- Two of these carry the tool plate of an electric actuator, side by side and level.
- Datum: the rod's front end, z = 0.
- Front: the end stands 1.5 mm deep in a 10 mm seat in the plate. An M5 bolt from the front reaches 9.5 mm into the rod.
- Guides: two plain bronze bushes, 10.00 mm bore and 16 mm long, their outer faces 82 mm apart. Retracted, the front one begins at z 12; the plate travels 200 mm, and 2 mm more in an overrun. Both bushes must stay filled.
- Load on each rod: 1.5 kg at the plate's face, 6.5 mm ahead of z = 0. Sag at full stroke, play included, up to 1.5 mm.
- Up to 500 mm/s, greased, in dry air. Nothing limits the rear end.
- 6,000 a year.

At the end of an overrun the rear bush ends at 12 + 82 + 202 = 296 mm. I make the rod 298 mm long, so its 0.5 mm end chamfer stays out of the bush.

The bushes call for a 10 mm rod; it finishes at 9.95 mm for 0.05 mm of running play. With 14.7 N at 226.5 mm from the front bush's centre and 66 mm between centres, it bends 14.7 x 226.5² x 292.5 / (3 x 205,000 x 481) = 0.75 mm. Play adds up to 0.2 mm, so the limit holds. The stress is 14.7 x 226.5 / 97 = 34 MPa, which is low, so stiffness governs and a stronger steel would not help.

Bright C45 bar is faced, chamfered and tapped M5, 11 mm deep for the 9.5 mm of bolt. It is then ground centreless and hard-chromed, for a smooth face that resists wear and rust in plain bushes.

The model, in OpenSCAD:

```openscad
// Guide rod.

$fn = 96;

RUNNING = 0.05;
LEAD_IN = 0.5;
PITCH = 0.8;  // M5
RUN_OUT = 2;  // pitches drilled beyond a thread
POINT = 0.3;  // height of a drill's point, in diameters

GUIDE_D = 10;
GUIDE_L = 298;
GUIDE_TAP = [5, 11];  // diameter, depth

eps = 0.01;

// One diameter of a turned piece, chamfered by c at its ends.
module shaft(d, l, c) {
    rotate_extrude()
        polygon([
            [0, 0],
            [d / 2 - c, 0],
            [d / 2, c],
            [d / 2, l - c],
            [d / 2 - c, l],
            [0, l]
        ]);
}

// Tapped hole down from z = 0, with its core drilled deeper to a point.
module tapped_hole(d, depth) {
    core = d - PITCH;
    drilled = depth + RUN_OUT * PITCH;
    rotate_extrude()
        polygon([
            [0, -drilled - POINT * core],
            [core / 2, -drilled],
            [core / 2, -depth],
            [d / 2, -depth],
            [d / 2, eps],
            [0, eps]
        ]);
}

difference() {
    shaft(GUIDE_D - RUNNING, GUIDE_L, LEAD_IN);
    rotate([180, 0, 0])
        tapped_hole(GUIDE_TAP[0], GUIDE_TAP[1]);
}
```
